A belt-driven sleeve turns a drill spindle that slides inside it. This housing carries the sleeve's two bearings, so that the belt's pull stays off the spindle, and supports the belt case with its motor.

Datum: sleeve axis and the plate on which the housing stands; x forward, z up, mm.

- Bearings: 30 × 55 × 13, at z 22 to 35 and 165 to 178. The lower one enters from below, already on the sleeve. Spacers and sleeve are up to 37 across.
- Plate, 140 wide: M8 at x −40 and 24, y ±58; 8 dowels at x −8, y ±58.
- Belt case: its floor, with a 44 hole, lies at z = 178. Its two cheeks stand 92 apart, each with M10 screws at x −38 and 20, z 103 and 143.
- A belt cover, 51.5 high, begins at x = 39.
- Belt pull from the torque: 640 N at peak, at z = 252. The 15 kg motor stands 266.5 behind the axis.
- 12 a year.

The belt pulls above both bearings, so the upper one gets more than the pull itself: 640 × (80 + 143) / 143 = 1,000 N. The two seats must be in line and the body stiff. I mill it from a solid C45 bar, bore it from both ends and grind both seats in line.

Only one bearing may fix the sleeve lengthwise. The upper seat is 54.99 mm, a light press fit, and its outer ring is held between a shoulder and the belt case's floor. The lower seat is 55.02 mm, with 0.5 mm left above the ring, so that bearing can float as the sleeve warms. It is open downward, because the housing is lowered over the sleeve. Between the seats a 48 mm bore clears everything that turns.

The body is 92 mm wide, to fit between the cheeks, and has M10 threads 20 mm deep in its sides. A foot 14 mm thick widens to 140 mm for screws and dowels. In front the body ends at x = 36, 3 mm from the belt cover.

The part in build123d (millimetres):

```python
"""Sleeve housing. Here z counts from the machine's floor; the plate on which the housing stands lies at z = 1862."""

from build123d import *

Y = Vector(0, 1, 0)
Z = Vector(0, 0, 1)
CUT = Mode.SUBTRACT
TIGHT = 0.01  # interference of a bearing's ring on its shaft or in its bore
SLIP = 0.02  # play of a ground seat that is pushed in by hand
BOTH = (-1, 1)
CLEAR = {3: 3.4, 4: 4.5, 5: 5.5, 6: 6.6, 8: 9, 10: 11, 12: 13.5, 16: 17.5}


def at(origin, z=Z, x=None):
    """The place whose z axis, and if it matters x axis, point as given."""
    return Location(Plane(origin, x_dir=x, z_dir=z))


def span(size):
    """From and to; a single number is a width about zero."""
    return sorted(size) if isinstance(size, tuple) else (-size / 2, size / 2)


def grid(xs, ys, zs):
    """Points at every combination; each of the three is a number or several."""
    xs, ys, zs = (v if isinstance(v, (tuple, list)) else (v,) for v in (xs, ys, zs))
    return [(x, y, z) for x in xs for y in ys for z in zs]


def pair(apart, middle=0):
    return (middle - apart / 2, middle + apart / 2)


def block(xs, ys, zs, mode=Mode.ADD):
    (x0, x1), (y0, y1), (z0, z1) = span(xs), span(ys), span(zs)
    with Locations((x0, y0, z0)):
        Box(x1 - x0, y1 - y0, z1 - z0, align=Align.MIN, mode=mode)


def rods(d, starts, way, length, mode=Mode.ADD):
    with Locations(*[at(start, way) for start in starts]):
        Cylinder(d / 2, length, align=(Align.CENTER, Align.CENTER, Align.MIN), mode=mode)


def drill(d, starts, way, depth):
    rods(d, starts, way, depth, CUT)


def disc(d, zs, mode=Mode.ADD, centre=(0, 0)):
    z0, z1 = span(zs)
    rods(d, [(*centre, z0)], Z, z1 - z0, mode)


DOWEL_D = 8
HOUSING_TOP = 1850
HOUSING_W = 140
SLEEVE_BEARING = (30, 55, 13)
HEAD_PLATE_T = 12
HEAD_PLATE_Z = HOUSING_TOP + HEAD_PLATE_T
SLEEVE_BOLTS = grid((-40, 24), pair(116), HOUSING_TOP)
HEAD_PLATE_BOLTS, HEAD_DOWELS = (grid(x, pair(116), HOUSING_TOP) for x in (-90, -8))
CASE_Z = 2040
SLEEVE_BEARING_Z, SLEEVE_HALF, SLEEVE_ROOM = (HEAD_PLATE_Z + 22, CASE_Z - 13), 46, 48
CHEEK_BOLTS = grid((-38, 20), 0, (1965, 2005))
SLEEVE_SEAT = (SLEEVE_BEARING_Z[0], SLEEVE_BEARING_Z[0] + SLEEVE_BEARING[2])
SLEEVE_BORES = (SLEEVE_BEARING[1] + SLIP, (HEAD_PLATE_Z, SLEEVE_SEAT[1] + 0.5)), (SLEEVE_BEARING[1] - TIGHT, (SLEEVE_BEARING_Z[1], CASE_Z))

with BuildPart() as housing:
    block((-54, 36), 2 * SLEEVE_HALF, (HEAD_PLATE_Z, CASE_Z))
    block((-54, 36), HOUSING_W, (HEAD_PLATE_Z, HEAD_PLATE_Z + 14))
    disc(SLEEVE_ROOM, (HEAD_PLATE_Z, CASE_Z), CUT)
    for d, zs in SLEEVE_BORES:
        disc(d, zs, CUT)
    drill(CLEAR[8], SLEEVE_BOLTS, Z, 30)
    drill(DOWEL_D, HEAD_DOWELS, Z, 30)
    for s in BOTH:
        drill(10, [(x, s * SLEEVE_HALF, z) for x, _, z in CHEEK_BOLTS], Y * -s, 20)

result = housing.part
```
